Two uprights, with 78 mm between them, hold the four parallel 9 mm shafts that share out power to a rover's sampling arm. The first shaft lies 55 mm above the floor plate. From it, the second lies 27 mm to the rear, and the other two lie 13.5 mm to the rear, one 23.4 mm higher and one 23.4 mm lower. Each shaft turns in a dry bush of 12 mm outside and 6 mm length, with a 16 mm flange. The last two also slide, and their springs push on one of the uprights with up to 95 N each along the shafts; gear forces stay near 200 N. The deck is 104 mm above the floor. The place is dry and at 462 °C. Four uprights are needed a year, and either must fit at either end.

With the loads this small, the bushes set the size. A plain rectangle of 53 × 91 mm holds all four seats and stays 13 mm below the deck. It is symmetrical through its thickness, so a bush can go in from either face and one piece serves both ends.

I cut it from 7.94 mm titanium grade 2, which is thicker than the bushes are long and leaves room for M4 threads in the edge. The two springs bend it at the foot with 95 N × (78.4 + 31.6) mm = 10.5 N m. On 53 × 7.94² / 6 = 557 mm³ that is 19 MPa. The two foot screws, 4 mm from the plate's edge, take 10.5 / 0.004 / 2 = 1.3 kN each.

The four seats are reamed to 11.97 mm, 0.03 under the bushes' nominal size. Two M4 screws from below hold the foot, and one 4 mm dowel between them places it.

CAD program (build123d, mm):

```python
"""Selector cheek. x runs to the rear, y up and z through the thickness.
The floor plate's top is at y = 48, and the first shaft at x = -207.1, y = 103."""

from collections import namedtuple
from math import acos, atan2, cos, degrees, dist, radians, sin, sqrt
from build123d import *

UP, DOWN, FAR, NEAR, REAR, FRONT = (Vector(v) for v in ((0, 0, 1), (0, 0, -1), (0, 1, 0), (0, -1, 0), (1, 0, 0), (-1, 0, 0)))


def polar(r, angle, about=(0, 0)):
    return (about[0] + r * cos(radians(angle)), about[1] + r * sin(radians(angle)))


def bearing_of(p, q):
    return degrees(atan2(q[1] - p[1], q[0] - p[0]))


def between(p, to_p, q, to_q):
    """The point at these distances from p and q, to the left of the line from p to q."""
    d = dist(p, q)
    return polar(to_p, bearing_of(p, q) + degrees(acos((d * d + to_p ** 2 - to_q ** 2) / (2 * d * to_p))), p)


def beside(p, dx, dy):
    return (p[0] + dx, p[1] + dy)


WHEEL_T = 6.35
CHEEK = 7.94
BLOCK = 12.7
PRESS = 0.03
SLIP = 0.02
FLOAT = 0.2
SHAFT_D = 12
PIVOT_D = 9
QUILL_D = 15
DRILL_D = 5
PITCHES = {3: 0.5, 4: 0.7, 5: 0.8, 8: 1.25, 10: 1.5, 12: 1.75}
BUSHES = {"Bush 40": (40, 46, WHEEL_T, 52, 2), "Bush 25": (25, 35, 15, 42, 3), "Bush 15": (15, 20, 6, 24, 2), "Bush 12": (12, 16, 8, 20, 2),
          "Bush 9": (9, 12, 6, 16, 2), "Short bush 9": (9, 12, 3, 16, 2), "Bush 5": (5, 8, 6, 10, 1.5), "Sleeve bush": (12, 16, 23.8, 16, 0),
          "Drive bush 12": (12, 16, 8, 20, 2), "Drive bush 9": (9, 12, 6, 16, 2), "Thrust bush": (28, 35, 15, 42, 3)}
SEAT = {bore: outside - PRESS for bore, outside, *_ in BUSHES.values()}
LIP = BUSHES["Bush 12"][4]
HUB_Z = 107
WHEELBASE = 1012
LEAN = 226
LOWER_FRONT = ((LEAN - WHEELBASE) / 2, HUB_Z)
FLOOR_Z = 48
INNER = 104
M = 2
PINION_Z = 18
BOX_Z = 103
RING_Z = 44
REVERSE_M, BACK_Z, IDLER_Z, REVERSE_Z = 1.5, 19, 28, 45
CAM_M, CAM_PINION_Z, CAM_WHEEL_Z = 1.25, 17, 69
CENTRES = M * (PINION_Z + RING_Z) / 2
OUTPUT = (LOWER_FRONT[0] + sqrt(CENTRES ** 2 - (HUB_Z - BOX_Z) ** 2), BOX_Z)
LINE, TAKE_OFF = beside(OUTPUT, CENTRES, 0), beside(OUTPUT, 2 * CENTRES, 0)
IDLER = between(LINE, REVERSE_M * (BACK_Z + IDLER_Z) / 2, OUTPUT, REVERSE_M * (REVERSE_Z + IDLER_Z) / 2)
CAMSHAFT = beside(OUTPUT, CAM_M * (CAM_PINION_Z + CAM_WHEEL_Z) / 2, 0)
MITRES = {"Line mitre": (2, 20, SHAFT_D + SLIP, 28, 32, (4, 27.5)), "Side gear": (2, 20, QUILL_D + SLIP, 30, 32, (5, 27.5)), "Planet gear": (2, 20, SEAT[9], 30, 24, None),
          "Wrist mitre": (1, 26, SHAFT_D - PRESS, 20, 16, None), "Drill mitre": (1, 14, DRILL_D - PRESS, 10, 8.6, None), "Pinned mitre": (1, 14, DRILL_D + SLIP, 10, 14, (2, 11.5))}
MITRE_BACK = MITRES["Line mitre"][4]
GOING = (LINE[0], -160)
LOOSE_L = BUSHES["Sleeve bush"][2]
Dog = namedtuple("Dog", "length travel d root groove pcd sleeve pin dowel")
DOGS = {"Clutch dog": Dog(20, 10, 44, 35, 6.4, 28, QUILL_D, 20, 28), "Reverse dog": Dog(21, 5, 59, 51, 15.5, 42, 28, 35, 26)}
CLUTCH_ROOM, REVERSE_ROOM = (dog.length + dog.travel + 2 * FLOAT for dog in DOGS.values())
FRONT_CHEEK_Y = GOING[1] + MITRE_BACK + FLOAT
GEARS_FROM = FRONT_CHEEK_Y + CHEEK + LIP + FLOAT
REVERSE_FACE = GEARS_FROM + LOOSE_L
FORWARD_FACE = REVERSE_FACE + REVERSE_ROOM
TRAVEL_FACE = FORWARD_FACE + 28
SAMPLE_FACE = TRAVEL_FACE + CLUTCH_ROOM
BACK_CHEEK_Y = SAMPLE_FACE + LOOSE_L + FLOAT + LIP
FINAL_CHEEK_Y = FORWARD_FACE + LOOSE_L + FLOAT + LIP
PEDESTAL_Y = 72
CAM_CHEEK_Y = -192
OUTER_CHEEK_Y = -326
RAIL = (-352, 60)
SELECT_M = 1.5
SELECT_STEP = SELECT_M * PINION_Z
COUNTER = beside(TAKE_OFF, SELECT_STEP, 0)
SELECTORS = {"shoulder": polar(SELECT_STEP, 60, TAKE_OFF), "wrist": polar(SELECT_STEP, -60, TAKE_OFF)}
SELECT_CHEEK_Y = 212
SLIDE_GUIDES = [(-250, 48), (-250, 176)]
Cheek = namedtuple("Cheek", "y t foot corners holes below dowels above", defaults=[()])
DECK_TOP, CHEEK_TOP, RAIL_HOLE = FLOOR_Z + INNER, 120, (RAIL, SHAFT_D + 2)
CHEEKS = {
    "Front cheek": Cheek(FRONT_CHEEK_Y, CHEEK, (-376, -253), [(-253, CHEEK_TOP), (-348, CHEEK_TOP), (-360, 136), (-360, DECK_TOP), (-376, DECK_TOP)],
                         [(OUTPUT, SEAT[12]), (LINE, SEAT[12]), (IDLER, PIVOT_D - PRESS), RAIL_HOLE], (-368, -265), (-335, -277), (-368,)),
    "Final cheek": Cheek(FINAL_CHEEK_Y, BLOCK, (-398, -283), [(-283, 58), (-277.5, 64), (-277.5, 76), (-295, 88), (-310, 112), (-310, DECK_TOP), (-377, DECK_TOP), (-417, 122), (-417, 92)],
                         [(LOWER_FRONT, SEAT[25]), (OUTPUT, SEAT[12]), (IDLER, PIVOT_D + SLIP), RAIL_HOLE], (-386, -322), (-372, -308), (-366, -322)),
    "Back cheek": Cheek(BACK_CHEEK_Y, CHEEK, (-343, -192), [(-192, CHEEK_TOP), (-240, CHEEK_TOP), (-260, DECK_TOP), (-280, DECK_TOP), (-300, CHEEK_TOP), (-343, CHEEK_TOP)],
                        [(OUTPUT, SEAT[9]), (LINE, SEAT[12]), (TAKE_OFF, SEAT[9])], (-330, -285, -207), (-315, -222), (-270,)),
    "Axle pedestal": Cheek(PEDESTAL_Y, BLOCK, (-398, -326), [(-326, 66), (-378, 131), (-405, 131), (-417, 119), (-417, 92)], [(LOWER_FRONT, SEAT[25]), (RAIL, SEAT[12])],
                           (-386, -339), (-372, -331)),
    "Cam cheek": Cheek(CAM_CHEEK_Y, CHEEK, (-376, -262), [(-262, CHEEK_TOP), (-345, CHEEK_TOP), (-376, 72)], [(OUTPUT, SEAT[12]), (CAMSHAFT, SEAT[9]), (RAIL, SEAT[12])],
                       (-368, -274), (-335, -288)),
    "Outer cheek": Cheek(OUTER_CHEEK_Y, CHEEK, (-298, -257), [(-257, CHEEK_TOP), (-298, CHEEK_TOP)], [(CAMSHAFT, SEAT[9])], (-289, -266), (-277.5,)),
    "Selector cheek": Cheek(SELECT_CHEEK_Y, CHEEK, (-220, -167), [(-167, 139), (-220, 139)], [(p, SEAT[9]) for p in (TAKE_OFF, COUNTER, *SELECTORS.values())], (-210, -177), (-193.5,))}


def drill(d, start, way, depth, point=False):
    """A hole from start along way; point: it ends in the drill's cone."""
    plane = Plane(start, z_dir=way)
    add(Solid.make_cylinder(d / 2, depth, plane), mode=Mode.SUBTRACT)
    if point:
        add(Solid.make_cone(d / 2, 0, 0.3 * d, plane.offset(depth)), mode=Mode.SUBTRACT)


def tapped(d, start, way, depth):
    drill(d - PITCHES[d], start, way, depth + 3 * PITCHES[d], point=True)
    drill(d, start, way, depth)


def holes(d, places):
    with Locations(*places):
        Circle(d / 2, mode=Mode.SUBTRACT)


def rounded(points, r):
    face = Face(Wire.make_polygon(points))
    return face.fillet_2d(r, face.vertices())


name = "Selector cheek"

c = CHEEKS[name]
with BuildPart() as part:
    with BuildSketch():
        add(rounded([*((x, FLOOR_Z) for x in c.foot), *c.corners], 3))
        for p, d in c.holes:
            holes(d, [p])
        if name == "Back cheek":  # a notch that only another upright has
            with Locations((SLIDE_GUIDES[0][0], FLOOR_Z)):
                RectangleRounded(26, 16, 3, mode=Mode.SUBTRACT)
    extrude(amount=c.t)
    for xs, z, way in ((c.below, FLOOR_Z, FAR), (c.above, DECK_TOP, NEAR)):
        for x in xs:
            tapped(4, (x, z, c.t / 2), way, 9.5)
    for x in c.dowels:
        drill(4 - PRESS, (x, FLOOR_Z, c.t / 2), FAR, 10, point=True)

result = part.part
```
